A digital height gauge stands on a lapped surface plate, and one hand pushes it along to scribe. This part is its foot. Datum: the sole under the column's middle; x right, y rearward, z up, in mm.

- Hold a 35 × 15 column upright on z = 57. The column's foot has M6 threads at x = ±10 and 3 mm dowel holes at (−14.5, −4) and (14.5, 4).
- Stop the slider's heel at z = 57; it is 14 wide and spans y = 8.2 to 11.5.
- Take a 2.5 thick grip flush in each flank, within x = −15 to 106 and z = 21.8 to 49.5.
- Bear 10 N any way at x = −94, up to 300 high, with a palm on the part. The whole gauge weighs about 4.6 kg.
- Stay right of x = −22, where the jaw passes, and below z = 73.5, where a data plug passes.
- Lapping hours are scarce: flat faces only.
- 4,000 a year, used among chips and light oil.

Scribing sideways at full height makes 10 N × 300 mm = 3.0 N·m. The weight gives at most 45 N × 61 mm = 2.7 N·m, so the palm has to press down. That is why a hump rises right of the column, with a 40 mm wide roll on a 30 mm spine. It peaks at about 73 mm, just under the data plug.

Cast iron puts the mass low, and sand casting gives the hump its shape. The mould parts on the middle plane, so the roll's overhang draws out sideways; the deck and the seat's sides have 1.5° of draft.

A cored relief, 100 mm across and 11 mm deep, leaves an 11 mm rim and the toe under the column. On the sole, only these need lapping.

The seat is 20 mm deep, 5 mm more than the column, so that the slider's heel lands on its rear edge. Column screws enter from below; their heads sit in 11 mm bores, clear of the plate. Two dowel holes on a diagonal fix the column's position.

The model, in build123d:

```python
"""Base."""

from math import radians, tan
from build123d import *

BASE_X, FOOT_X, FOOT_D, FOOT_H, RIM_H = -19, 80, 122, 18.5, 16
TOE_W, TOE_BEVEL, SPINE_W, DECK_H = 50, 10, 30, 54.5
SEAT_X, SEAT_W, SEAT_H = (-18.6, 21), 20, 57
HUMP_X, HUMP_Z, HUMP_R, HUMP_T, HUMP_W = 33, -46.6, 111.5, 21, 40
SCOOP_X, SCOOP_R, BLEND, SAND_DRAFT = 30.5, 28, 2.5, 1.5
RELIEF_D, RELIEF_H = 100, 11
BOLTS = [(-10, 0), (10, 0)]
BOLT_SEAT = 39
BOLT_BORE = 11
BOLT_HOLE = 6.6
DOWELS = [(-14.5, -4), (14.5, 4)]
DOWEL_D = 3
DOWEL_IN = 6
GRIP_X, GRIP_Z, GRIP_KNEE, GRIP_R = (-15, 106), (21.8, 49.5), 61, 100
GRIP_T = 2.5
GRIP_GAP = 0.7
CUT = Mode.SUBTRACT


def mid(span):
    return sum(span) / 2


def size(span):
    return span[1] - span[0]


def about(centre, width):
    return centre - width / 2, centre + width / 2


def grown(span, by):
    return span[0] - by, span[1] + by


def patch(x, y, z, r=0):
    with BuildSketch(Plane.XY.offset(z)) as sketch:
        with Locations((mid(x), mid(y))):
            RectangleRounded(size(x), size(y), r) if r else Rectangle(size(x), size(y))
    return sketch.sketch


def block(x, y, z, r=0, taper=0, mode=Mode.ADD):
    """Feature: a rectangle over the spans x and y, extruded from z[0] to z[1]."""
    extrude(patch(x, y, z[0], r), amount=size(z), taper=taper, mode=mode)


def rounds(places, d, span, taper=0, mode=Mode.ADD, plane=Plane.XY):
    """Feature: bosses or holes, extruded over a span along the plane's normal."""
    with BuildSketch(plane.offset(span[0])) as sketch:
        with Locations(*places):
            Circle(d / 2)
    extrude(sketch.sketch, amount=size(span), taper=taper, mode=mode)


def top_edges(builder):
    return builder.faces().sort_by(Axis.Z)[-1].outer_wire().edges()


def corner(builder, at):
    return builder.vertices().sort_by_distance((*at, 0))[0]


def grip_outline(more=0):
    left, (low, high) = GRIP_X[0] - more, grown(GRIP_Z, more)
    with BuildSketch() as sketch:
        with BuildLine():
            sides = Polyline((GRIP_KNEE, high), (left, high), (left, low), (GRIP_X[1] + 2.5 * more, low))
            RadiusArc(sides @ 1, sides @ 0, -GRIP_R)
        make_face()
        fillet(sketch.vertices(), 2.8 + more)
    return sketch.sketch


def base_casting(stock=0):
    """Parted on the middle plane; stock stands on sole and seat."""
    lean, left = tan(radians(SAND_DRAFT)), BASE_X - 10
    with BuildPart() as foot:
        with BuildSketch(Plane.XY.offset(-10)) as plan:
            add(patch((left, FOOT_X), about(0, TOE_W), 0))
            with Locations((FOOT_X, 0)):
                Circle(FOOT_D / 2)
            split(bisect_by=Plane.XZ)
            fillet(corner(plan, (FOOT_X - FOOT_D / 2, -TOE_W / 2)), 8)
        extrude(amount=DECK_H)
        with BuildSketch(Plane.YZ):
            with BuildLine():
                edge = FOOT_D / 2 + 1
                crown = ThreePointArc((-edge, RIM_H), (0, FOOT_H), (edge, RIM_H))
                Polyline(crown @ 0, (-edge, -stock), (0, -1.7 * stock), (edge, -stock), crown @ 1)
            make_face()
        extrude(amount=2 * FOOT_D, both=True, mode=Mode.INTERSECT)
        fillet([e for e in foot.edges() if e.center().Z > RIM_H - 1 and e.center().Y < -SPINE_W / 2], BLEND)
    with BuildPart() as casting:
        with BuildSketch(Plane.XY.offset(HUMP_Z)) as palm:
            add(patch((HUMP_X, HUMP_X + HUMP_R), about(0, SPINE_W), 0))
            with Locations((HUMP_X + HUMP_R, 0)):
                Ellipse(HUMP_T / 2, HUMP_W / 2)
            split(bisect_by=Plane.XZ)
            fillet(corner(palm, (HUMP_X + HUMP_R, -HUMP_W)), 4)
        revolve(axis=Axis((HUMP_X, 0, HUMP_Z), (0, -1, 0)), revolution_arc=90)
        block((left, HUMP_X), (-SPINE_W / 2, 0), (0, DECK_H + 1))
        split(bisect_by=Plane.XY.offset(RIM_H - 1))
        with BuildSketch(Plane.XZ.offset(HUMP_W)):  # deck and thumb scoop
            with Locations((SCOOP_X - FOOT_X / 2, DECK_H + SCOOP_R)):
                SlotCenterToCenter(FOOT_X, 2 * (SCOOP_R + HUMP_W * lean))
        extrude(amount=-HUMP_W - 1, taper=SAND_DRAFT, mode=CUT)
        fillet([e for e in casting.edges(Select.NEW) if e.center().X > BASE_X and e.center().Y < -1], 2)
        add(foot.part)
        fillet([e for e in casting.edges(Select.NEW) if e.center().Y < -1], BLEND)
        with BuildSketch():  # nose
            Polygon((BASE_X, 0), (left, 0), (left, -TOE_W), (BASE_X + TOE_BEVEL, -TOE_W / 2 - 1), (BASE_X + SPINE_W / 2 * lean, -SPINE_W / 2 + 0.5), align=None)
        extrude(amount=SEAT_H, both=True, mode=CUT)
        with BuildSketch(Plane.XZ):  # column seat
            add(patch(SEAT_X, (DECK_H - 5, SEAT_H + stock + 0.5), 0, 1.5))
        extrude(amount=SEAT_W / 2, taper=SAND_DRAFT)
        extrude(Plane.XZ.offset(SPINE_W / 2) * grip_outline(GRIP_GAP), amount=-GRIP_T, taper=3, mode=CUT)
        mirror(about=Plane.XZ)
    return casting.part


def sole_core(reach=0):
    with BuildPart() as core:
        rounds([(FOOT_X, 0)], RELIEF_D, (-reach, RELIEF_H))
        fillet(top_edges(core), 4)
    return core.part


with BuildPart() as base:
    add(base_casting())
    block(grown(SEAT_X, 1), about(0, SPINE_W), (SEAT_H, SEAT_H + 2), mode=CUT)
    add(sole_core(), mode=CUT)
    rounds(BOLTS, BOLT_BORE, (0, BOLT_SEAT), mode=CUT)
    rounds(BOLTS, BOLT_HOLE, (0, SEAT_H), mode=CUT)
    rounds(DOWELS, DOWEL_D, (SEAT_H, SEAT_H - DOWEL_IN - 1.5), mode=CUT)

result = base.part
```
